Keep a sealed 12 V battery on a bed's steel electronics tray while the bed is tilted by 12° and bumped over door sills. The battery weighs 0.58 kg and measures 43 mm across, 97 mm along and 52 mm high. From its middle, its terminals stand on top 38 mm toward one end, and slots for leads pass through the tray beside it from 28 mm on that end's side to 12 mm on the other. A plastic cover goes over everything: its walls leave 31.5 mm on either side of the battery's middle, and its roof comes down to 56 mm above the tray. Under the walls lies a rubber gasket, squeezed to 0.8 mm, which reaches in to 31 mm from the battery's middle. The cover stops the battery from sliding lengthwise. The battery is replaced every few years. Indoors and dry; 600 a year.

A bump of 5 g puts only 0.58 x 9.81 x 5 = 28 N on the battery, so thin sheet will do. I fold a hat-shaped strap from 0.8 mm galvanised steel, which needs no further coating under the cover.

It is 14 mm wide, narrow enough to cross the battery beyond the slots and well away from the terminals. Inside it measures 43.4 x 52 mm: 0.2 mm of play on each side, and contact on top. With the sheet on top it stands 52.8 mm high, under the cover's roof.

The feet end 30.7 mm from the middle, 0.8 mm short of the cover's wall and 0.3 mm short of its gasket. Their 4 mm holes, 53.4 mm apart, take 3.5 mm tapping screws. The 6.7 mm heads just fit on the flat between the bend and the foot's end. With the cover off, two screws free the battery.

CAD program (build123d, mm):

```python
"""Battery strap, up from the tray's top. Its middle, y = 0, lies 22 mm from the battery's middle, away from the terminals."""

from build123d import *

BATTERY = (43, 97, 52)
BATTERY_STRAP_B = 14
BATTERY_STRAP_T = 0.8
BATTERY_HALF = BATTERY[0] / 2 + 0.2
BATTERY_SCREW = 26.7
BATTERY_FOOT = 30.7
BOX_HOLE = 4


def rounded(corners, grow=0):
    """A polygon with a radius at each corner that names one."""
    with BuildSketch() as outline:
        Polygon(*[corner[:2] for corner in corners], align=None)
        for corner in corners:
            if len(corner) > 2:
                fillet(outline.vertices().sort_by_distance(corner[:2])[0], corner[2])
        if grow:
            offset(amount=grow)
    return outline.sketch


t, half, high, end = BATTERY_STRAP_T, BATTERY_HALF, BATTERY[2], BATTERY_FOOT
right = [(half, high, t), (half, 0, 2 * t), (end, 0), (end, t), (half + t, t, t), (half + t, high + t, 2 * t)]
with BuildPart() as strap:
    extrude(Plane.XZ * rounded(right + [(-corner[0], *corner[1:]) for corner in reversed(right)]), BATTERY_STRAP_B / 2, both=True)
    with GridLocations(2 * BATTERY_SCREW, 0, 2, 1):
        Cylinder(BOX_HOLE / 2, 4 * t, mode=Mode.SUBTRACT)

result = strap.part
```
